The first segment of a prosthetic thumb is a housing in two halves round its drive. Design the half on the −y side. Origin on the base joint's axis (y); x towards the pad, z towards the tip.

- Base joint: bearing flange, 14.4 mm. End joint: 5.9 mm axle at z 43.
- The drive leans 10° towards the back. In its own axes: a frame 12.4 mm wide, held by a 3 mm pin at x 1.2, z 13.5; above it a gearmotor 10 × 12 × 30 mm from z 8.5, centred on x 9.6.
- Cheeks run past at y −8.3, of aluminium at the base and of nylon at the tip. A 1.2 mm wire link joins them across the half's face, its inner side at y −8.2. A track in the base cheek, 3.2 mm wide, 1.8 mm deep and 9.9 mm from the axis, waits for a stop at x 9.3, z −3.3 that limits the thumb to 60°.
- The motor stalls at 1.1 N m at the joint.
- The motor's lead leaves at the heel through a 4 mm sleeve.
- The halves must come apart for service. 60 a year.

The inside has to follow a tilted motor, a frame, a worm and a cable, which would be awkward to mill. Sintered PA12 takes it as drawn. The pockets are 0.25 mm larger than the drive all round, and the bores for bearing, axle and pin are reamed afterwards.

The half is 8 mm deep, which keeps it 0.3 mm off the cheeks and 0.2 mm off the link. Beside the motor this leaves a wall of 1.75 mm, or 1.45 mm under the grooves, which run round onto this face. The lowest groove is at z 12, and the least wall at the gearbox's corner is 0.7 mm. One more groove, at z 10.5, would leave only 0.6 mm there. The frame takes the gear forces, and its pin ties it to the shell.

A round lug, 3.5 mm across and 1.8 mm long, stands out into the cheek's track. If it stops the thumb alone, at stall it sees 1.1 / 0.0099 = 110 N, or 11 MPa in shear. This load acts 1.05 mm out from the face and bends the lug with 27 MPa; sintered PA12 bears 48 MPa or so. A lug of 2.8 mm would fit the 3.2 mm track, but would bend with 54 MPa. The thicker lug doesn't enter that track, so the base cheek's designer is asked to widen it to 4 mm, with its ends set for the same 60°.

A channel leads the cable down the back and round the heel to its sleeve. Three thread-forming screws join the halves; two heads are sunk in this one, and the third screw forms its thread here. Fine grooves cross the pad side. There is none at z 33, where it would break into the recess of the screw head at x 11 and leave only 0.6 mm beside the screw's hole. Even between the grooves this recess would have only 0.2 mm of wall, so it runs out openly through the pad side.

CAD program (build123d, mm):

```python
"""Thumb shell near."""

from math import acos, sin, tan
from build123d import *

ADD, CUT, KEEP = Mode.ADD, Mode.SUBTRACT, Mode.INTERSECT
Y = Vector(0, 1, 0)
Z = Vector(0, 0, 1)
SIDES = (-1, 1)
PILOT = 1.3
AXLE_D = 3
PUSH = 0.01
RUN = 0.03
MODULE = 0.6
WORM_PD, WORM_L, WORM_SPIGOT, FINGER_TEETH, THUMB_TEETH = 7.2, 7, 2, 30, 20
WORM_X, THUMB_WORM_X = ((WORM_PD + MODULE * teeth) / 2 for teeth in (FINGER_TEETH, THUMB_TEETH))
MOTOR_W = 12
MOTOR_T = 10
GEARBOX_L = 9
CAN_L = 15
ENCODER_L = 6
SHELL_SEAT = 5.2
THUMB_L, THUMB_HALF, THUMB_ROUND, THUMB_DRIVE_TILT = 43, 8, 3, 10
THUMB_RIBS = 20
THUMB_RIB_PITCH = 1.5
THUMB_SHELL_SCREWS, THUMB_FAR_SCREW = [(11, 32.9), (-6.3, 37.5)], (-2, 19.5)
END_AXLE_D = 5.9
WHEEL_FLANGE = (14.4, 2)
FRAME_HALF = 6.2
FRAME_R = 8
FRAME_FRONT = 12.7
FRAME_TOP = 8.5
TAIL, TAIL_TOP, TAIL_PIN, TAIL_PIN_L, PRINT_ROOM = (5.6, 5), 16.5, (1.2, 13.5), 12, 0.25
THUMB_LUG = (9.3, -3.3)
THUMB_LUG_D = 3.5  # for a 4 mm track in the cheek
LUG_TRACK_DEPTH = 1.8
LEAD_SLEEVE = (4, 2.5, 4)
LEAD_DUCT_D = 3.4


def facing(at, way):
    return Location(Plane(origin=at, z_dir=way))


THUMB_DRIVE = Rot(0, -THUMB_DRIVE_TILT, 0)
THUMB_EXIT = facing((-6.8, 0, 10), (-1, 0, -8))


def outline(corners):
    """A closed sketch through (u, v) or (u, v, corner radius)."""
    runs = []
    for before, corner, after in zip(corners[-1:] + corners[:-1], corners, corners[1:] + corners[:1]):
        at = Vector(corner[:2])
        if len(corner) == 2:
            runs.append([at])
            continue
        a, b = ((Vector(p[:2]) - at).normalized() for p in (before, after))
        half, r = acos(a.dot(b)) / 2, corner[2]
        runs.append([at + a * (r / tan(half)), at + (a + b).normalized() * (r / sin(half) - r), at + b * (r / tan(half))])
    with BuildSketch() as sketch:
        with BuildLine():
            for run, following in zip(runs, runs[1:] + runs[:1]):
                if len(run) == 3:
                    ThreePointArc(*run)
                Line(run[-1], following[0])
        make_face()
    return sketch.sketch.face()


def flatted(d, low, high):
    """A circle cut off at u = low and u = high: a D or double-D."""
    with BuildSketch() as sketch:
        Circle(d / 2)
        with Locations(((low + high) / 2, 0)):
            Rectangle(high - low, 2 * d, mode=KEEP)
    return sketch.sketch.face()


def along_y(sketch, y0, y1, mode=ADD):
    """Extrudes a sketch drawn in (x, z)."""
    extrude(Plane.XZ.offset(-y0) * sketch, y1 - y0, dir=Y, mode=mode)


def boss(at, way, d, length, mode=ADD, place=Location()):
    add(place * Solid.make_cylinder(d / 2, length, Plane(origin=at, z_dir=way)), mode=mode)


def bore(at, way, d, length, place=Location()):
    boss(at, way, d, length, CUT, place)


def block(xs, ys, zs, mode=ADD, place=Location()):
    low, size = zip(*((min(span), abs(span[1] - span[0])) for span in (xs, ys, zs)))
    add(place * Solid.make_box(*size, Plane(origin=low)), mode=mode)


def grown(sketch, amount):
    return Face(sketch.outer_wire().offset_2d(amount))


def shell_screw_seats(spots, side, heads=-1):
    """One half of a shell sinks the heads; in the other the screws form their thread."""
    for x, z in spots:
        if side == heads:
            bore((x, 0, z), Y * side, 1.8, 10)
            bore((x, side * SHELL_SEAT, z), Y * side, 3.3, 5)
        else:
            bore((x, 0, z), Y * side, PILOT, 10 if side > 0 else 6)


def frame_blank():
    back = TAIL_PIN[0] - TAIL[0] / 2
    return outline([(-FRAME_R, -FRAME_R, FRAME_R), (3, -FRAME_R, FRAME_R), (FRAME_FRONT, -5.7, 1.2), (FRAME_FRONT, TAIL_TOP), (back, TAIL_TOP),
                    (back, FRAME_TOP, 2.4), (-FRAME_R, 4.4, 7.5)])


def frame_profile():
    with BuildSketch() as profile:
        add(frame_blank())
        Rectangle(60, 2 * FRAME_TOP, mode=KEEP)
    return profile.sketch.face()


def rounded_slab(sketch, half, radius):
    with BuildPart() as slab:
        along_y(sketch, -half, half)
        fillet(slab.faces().filter_by(Plane.XZ).edges(), radius)
    return slab.part


side = -1

drive, tilt, room = THUMB_DRIVE * Pos(THUMB_WORM_X, 0, 0), Rot(0, 0, THUMB_DRIVE_TILT), PRINT_ROOM
profile = [(-10.5, -10, 9.5), (15.9, -9.1, 8.5), (12.4, THUMB_L - 3.5, 3.2), (5, THUMB_L + 8.2, 7), (-8.2, THUMB_L + 8.2, 8)]
with BuildPart() as ribs:
    for k in range(THUMB_RIBS):
        if k not in (0, 15):  # these two would thin the wall at the gearbox's corner and at the pad side's screw
            block((6, 20), (-10, 10), (10.5, 11.2), place=Pos(0, 0, k * THUMB_RIB_PITCH))
    add(rounded_slab(grown(outline(profile), -0.4), THUMB_HALF - 0.3, THUMB_ROUND - 0.6), mode=CUT)
with BuildPart() as shell:
    add(rounded_slab(outline(profile), THUMB_HALF, THUMB_ROUND))
    block((-20, 20), (0, -side * 10), (-20, 60), CUT)
    add(ribs.part, mode=CUT)
    boss((THUMB_LUG[0], side * THUMB_HALF, THUMB_LUG[1]), Y * side, THUMB_LUG_D, LUG_TRACK_DEPTH)
    bore((0, -10, 0), Y, WHEEL_FLANGE[0] + RUN, 20)
    bore((0, -10, THUMB_L), Y, END_AXLE_D + RUN, 20)
    bore((TAIL_PIN[0], 0, TAIL_PIN[1]), Y * side, AXLE_D + PUSH, TAIL_PIN_L / 2 + 0.3, THUMB_DRIVE)
    along_y(tilt * grown(frame_profile(), room), -FRAME_HALF - room, FRAME_HALF + room, CUT)
    block((TAIL_PIN[0] - TAIL[0] / 2 - room, THUMB_WORM_X), (0, side * (TAIL[1] / 2 + room)), (FRAME_TOP, TAIL_TOP + room), CUT, THUMB_DRIVE)
    bore((0, 0, -WORM_L / 2 - room), Z, WORM_PD + 2 * (MODULE + room), WORM_L + WORM_SPIGOT + 2 * room, drive)
    block([s * (MOTOR_T / 2 + room) for s in SIDES], (0, side * (MOTOR_W / 2 + room)), (FRAME_TOP - room, FRAME_TOP + GEARBOX_L + room), CUT, drive)
    can = flatted(MOTOR_W + 2 * room, -MOTOR_T / 2 - room, MOTOR_T / 2 + room)
    extrude(drive * Pos(0, 0, FRAME_TOP + GEARBOX_L) * can, CAN_L + ENCODER_L + 0.2, mode=CUT)
    lead_way = [(-8.1, 12.2), (-5.2, 12.2), (-5.6, 16), (-4.6, 22), (1, 23.5), (1, 35.8), (-3.6, 35.8), (-7.7, 34, 3)]
    along_y(outline(lead_way), -3.2, 3.2, CUT)  # the lead runs down the thumb's back and round its heel
    along_y(outline([(-15, 8.5), (-15, -15), (0, -15), (0, 7)]), -LEAD_DUCT_D / 2, LEAD_DUCT_D / 2, CUT)
    bore((0, 0, -3), Z, LEAD_SLEEVE[0], 6, THUMB_EXIT)
    shell_screw_seats(THUMB_SHELL_SCREWS, side)
    x, z = THUMB_SHELL_SCREWS[0]
    block((x, 20), (side * SHELL_SEAT, side * 10), (z - 1.7, z + 1.7), CUT)  # this head's recess runs out through the pad side
    shell_screw_seats([THUMB_FAR_SCREW], side, heads=1)

result = shell.part
```
